This shaft carries the rotor of a 24 V gear motor at up to 5,000 rpm, and a brake that slips at 8 N m. From its front end, in mm: a pinion's 10 mm shank enters 19 deep, with a 3 x 18 cross pin at 15; a 20 x 30 x 7 oil seal sits at 1.5 to 8.5; a 20 x 37 x 9 bearing at 11 to 20; the core, 25 bore, at 22.5 to 52.5; the commutator, 18 bore, at 75 to 95; a 15 x 32 x 9 bearing at 100.5 to 109.5; and a brake hub, 12 bore, at 109.5 to 122.5, with a 4 x 4 x 10 key and a 12 x 1 retaining ring. The core goes on from the front, the commutator from the rear. Make 5,000 a year.

Everything slides on from one end or the other, so the diameters rise to a 27.5 mm collar between core and commutator, and both are pressed against it. Their seats are knurled, 0.06 mm over the bores, and need no keys.

42CrMo4 bar is turned, and the seal's track is induction hardened. That track is 19.9 mm, inside the seal's tolerance but under the bearing's bore, so the bearing passes without scratching it. An 18 mm nose leads the lip on.

The ground socket leaves a 5 mm wall round the pinion's shank. The cross pin's hole lies under the front bearing, whose inner ring then keeps the pin in. At the brake, 8 N m on the 9.5 mm circle left by the 2.5 mm keyway gives 48 MPa. The groove for the retaining ring lies beyond the hub, where no torque passes. Overall length is 125.5 mm.

The model, in CadQuery:

```python
"""Motor shaft. The seats of the core and the commutator are knurled."""

from math import hypot
import cadquery as cq

KNURL_GRIP = 0.06  # a knurled seat over its bore
SEAT = 0.01  # a bearing's seat, k5 or N7, is this much tight
REAMING = 0.2  # what a drill leaves for the reamer
CLIP_GROOVE_W = 1.1
SHAFT_GROOVE_D = 11.5
CARRIER_T = 7
SUN_FACE = 14
SUN_NECK_L = 3
SUN_SHANK_D = 10
SUN_SHANK_L = 19
CROSS_PIN_D = 3
CROSS_PIN_AT = 15
CARRIER_Z = 26
INPUT_Z = CARRIER_Z + CARRIER_T
SUN_Z = INPUT_Z + 0.5
WEB_Z = 52
LIP_SEAL, SEAL_STOP_T, WAVE_T = (20, 30, 7), 1.5, 1  # the seal goes in from the gear side
TRACK_D, TRACK_NOSE = 19.9, (18, 2.5)  # the seal's track, within DIN 3760's 20 h11, lies under the seat, so that the bearing passes it clear
FRONT_BEARING, REAR_BEARING = (20, 37, 9), (15, 32, 9)  # 6904 and 6002
FRONT_BEARING_Z = WEB_Z + LIP_SEAL[2] + SEAL_STOP_T + WAVE_T
REAR_BEARING_Z = 151
CORE_BORE = 25
CORE_Z = 73
LAMINATION_T = 0.5
LAMINATIONS = 60
CORE_L = LAMINATIONS * LAMINATION_T
COMMUTATOR_BORE = 18
COMMUTATOR_Z = 125.5
SHAFT_Z = SUN_Z + SUN_FACE + SUN_NECK_L
COLLAR_D, BRAKE_SEAT_D, SHAFT_END_Z = 27.5, 12, 176
KEY_W, KEY_L, KEY_DEEP, KEY_Z = 4, 10, 2.5, 166.5  # DIN 6885 key 4 x 4 x 10
BRAKE_HUB_L = 13
BRAKE_HUB_Z = REAR_BEARING_Z + REAR_BEARING[2]


def chamfered(outline):
    """The (diameter, z) points of a closed turned outline, with its chamfers cut."""
    points = []
    for k, (d, z, *chamfer_size) in enumerate(outline):
        if not chamfer_size:
            points.append((d, z))
            continue
        for d1, z1, *_ in (outline[k - 1], outline[(k + 1) % len(outline)]):
            share = chamfer_size[0] / hypot((d1 - d) / 2, z1 - z)
            points.append((d + (d1 - d) * share, z + (z1 - z) * share))
    return points


def turned(outline):
    points = [(d / 2, z) for d, z in chamfered(outline)]
    return cq.Workplane("XZ").polyline(points).close().revolve(360, (0, 0), (0, 1))


def on_shaft(station):
    return station - SHAFT_Z


SHAFT_L, SOCKET_DEEP = on_shaft(SHAFT_END_Z), SUN_SHANK_L + 0.5
SHAFT_GROOVE_AT = on_shaft(BRAKE_HUB_Z + BRAKE_HUB_L)
TRACK_L = on_shaft(FRONT_BEARING_Z) - 1
SHAFT = [
    (SUN_SHANK_D, 0, 0.4), (TRACK_NOSE[0], 0), (TRACK_D, TRACK_NOSE[1]), (TRACK_D, TRACK_L), (FRONT_BEARING[0] + SEAT, TRACK_L + 0.5),
    (FRONT_BEARING[0] + SEAT, on_shaft(FRONT_BEARING_Z + FRONT_BEARING[2])),
    (CORE_BORE + KNURL_GRIP, on_shaft(FRONT_BEARING_Z + FRONT_BEARING[2]), 0.5), (CORE_BORE + KNURL_GRIP, on_shaft(CORE_Z + CORE_L)),
    (COLLAR_D, on_shaft(CORE_Z + CORE_L)), (COLLAR_D, on_shaft(COMMUTATOR_Z)), (COMMUTATOR_BORE + KNURL_GRIP, on_shaft(COMMUTATOR_Z)),
    (COMMUTATOR_BORE + KNURL_GRIP, on_shaft(REAR_BEARING_Z), 0.4), (REAR_BEARING[0] + SEAT, on_shaft(REAR_BEARING_Z)),
    (REAR_BEARING[0] + SEAT, on_shaft(BRAKE_HUB_Z - 0.3), 0.4),
    (BRAKE_SEAT_D - 0.02, on_shaft(BRAKE_HUB_Z - 0.3)), (BRAKE_SEAT_D - 0.02, SHAFT_GROOVE_AT), (SHAFT_GROOVE_D, SHAFT_GROOVE_AT),
    (SHAFT_GROOVE_D, SHAFT_GROOVE_AT + CLIP_GROOVE_W), (BRAKE_SEAT_D - 0.02, SHAFT_GROOVE_AT + CLIP_GROOVE_W), (BRAKE_SEAT_D - 0.02, SHAFT_L, 0.5),
    (0, SHAFT_L), (0, SOCKET_DEEP + 0.5), (SUN_SHANK_D - REAMING, SOCKET_DEEP + 0.5), (SUN_SHANK_D - REAMING, SOCKET_DEEP), (SUN_SHANK_D, SOCKET_DEEP)]

cross_pin_hole = (
    cq.Workplane("YZ", origin=(0, 0, CROSS_PIN_AT))
    .circle(CROSS_PIN_D / 2)
    .extrude(FRONT_BEARING[0], both=True)
)
keyway = (
    cq.Workplane("YZ", origin=(BRAKE_SEAT_D / 2 - KEY_DEEP, 0, on_shaft(KEY_Z)))
    .slot2D(KEY_L, KEY_W, 90)
    .extrude(KEY_W)
)

result = turned(SHAFT).cut(cross_pin_hole).cut(keyway)
```
